This pulley drives the endless steel belt of an oil skimmer at 30 rpm. The belt is 50.8 wide and 0.05 thick, of hard 301; keep its bending stress under 400 MPa. It arrives coated with oil on both faces, wraps half a turn, and must neither float on the oil nor wander off.

Measured forward from the housing's front face: the belt's middle runs at 33; the shaft, 7.97 in diameter, ends at 42 and has a flat from 20 to 42, 3 from its centre. The falling strand must hang 17 to 19 from the shaft's axis. The belt goes on from the front, slackened by lifting the tail pulley up to 15 from its working place.

The load is 85 N across the shaft. The oily belt slips at about 0.2 N·m, but the gearmotor can give 2 N·m. Coolant and mineral oil. We build 1,500 a year.

Oil trapped under the belt is the main problem, so the barrel has four lengthwise grooves, 9 mm wide, down to a 25 mm hub. The lands between them reach 38 mm in diameter, which puts the strand 19 mm from the axis; it swings in by little more than 1 mm as a groove passes.

On a round barrel the belt would turn 14° at each groove edge. I give the lands a 15 mm radius, which cuts that to 6° and bends the belt to 200,000 × 0.05 / 30 = 333 MPa.

Flanges of 48 mm stand 55 mm apart at their roots and flare outward. With 1.5 mm root fillets, 53 mm of straight barrel remains for the 50.8 mm belt.

Lands, grooves and flanges come finished from an investment casting in stainless 316. The 8 mm bore and a tapped M6 hole are machined afterwards. That hole lies at mid-length, in a groove, so a set screw on the shaft's flat sits below the belt.

CAD program (FreeCAD, mm):

```python
"""Head pulley. Its rear end is z = 0, 2 mm in front of the housing's front face; z points forward along the shaft."""

import FreeCAD as App
import Part
from FreeCAD import Vector
from math import sqrt

M6 = 6
PULLEY_L, BARREL_D, FLANGE_D, FLANGE_RIM, FLANGE_ROOT, ROOT_R = 62, 38, 48, 1.5, 3.5, 1.5
GROOVES = 4
GROOVE_W = 9
HUB_D = 25
LAND_R = 15  # the lands fall away toward the grooves, so that the belt is not kinked over their edges
LAND_PITCH = (BARREL_D / 2 - LAND_R) * sqrt(2)
BORE, BORE_CHAMFER = 8, 0.6  # H7, on the gearmotor's 8 mm flatted shaft


def pulley_casting():
    r, barrel, hub = FLANGE_D / 2, BARREL_D / 2, HUB_D / 2
    slope, across = (FLANGE_ROOT - FLANGE_RIM) / (r - barrel), LAND_PITCH + 2 * LAND_R

    # hub and flanges
    half = [(0, 0), (r, 0), (r, FLANGE_RIM), (hub, FLANGE_RIM + slope * (r - hub))]
    section = half + [(x, PULLEY_L - z) for x, z in reversed(half)] + half[:1]
    profile = Part.makePolygon([Vector(x, 0, z) for x, z in section])
    casting = Part.Face(profile).revolve(Vector(0, 0, 0), Vector(0, 0, 1), 360)
    rims = [e for e in casting.Edges if type(e.Curve) == Part.Circle and e.Curve.Radius > barrel]
    casting = casting.makeFillet(0.5, rims)

    # barrel, its ends buried in the flanges
    lands = Part.makeBox(across, across, PULLEY_L - 2 * FLANGE_RIM,
                         Vector(-across / 2, -across / 2, FLANGE_RIM))
    lands = lands.makeFillet(LAND_R, [e for e in lands.Edges if e.Length > across + 1])
    casting = casting.fuse(lands)
    roots = [e for e in casting.Edges
             if FLANGE_ROOT < min(e.CenterOfMass.z, PULLEY_L - e.CenterOfMass.z) < FLANGE_ROOT + 1]
    casting = casting.makeFillet(ROOT_R, roots)

    # grooves, down to the hub
    groove_l = PULLEY_L - 2 * FLANGE_ROOT
    groove = Part.makeBox(barrel, GROOVE_W, groove_l,
                          Vector(-1.5 * barrel, -GROOVE_W / 2, FLANGE_ROOT))
    groove = groove.cut(Part.makeCylinder(hub, PULLEY_L))
    corners = [e for e in groove.Edges
               if e.BoundBox.ZLength > groove_l - 1 and e.CenterOfMass.x > -barrel]
    groove = groove.makeFillet(1, corners)
    return casting.cut([groove.rotated(Vector(0, 0, 0), Vector(0, 0, 1), i * 360 / GROOVES)
                        for i in range(GROOVES)])


pulley = pulley_casting().cut(Part.makeCylinder(BORE / 2, PULLEY_L))
bore_edges = [e for e in pulley.Edges
              if type(e.Curve) == Part.Circle and abs(e.Curve.Radius - BORE / 2) < 0.001]
pulley = pulley.makeChamfer(BORE_CHAMFER, bore_edges)
pulley = pulley.cut(Part.makeCylinder(M6 / 2, BARREL_D / 2, Vector(0, 0, PULLEY_L / 2), Vector(1, 0, 0)))

result = pulley
Part.show(result)
```
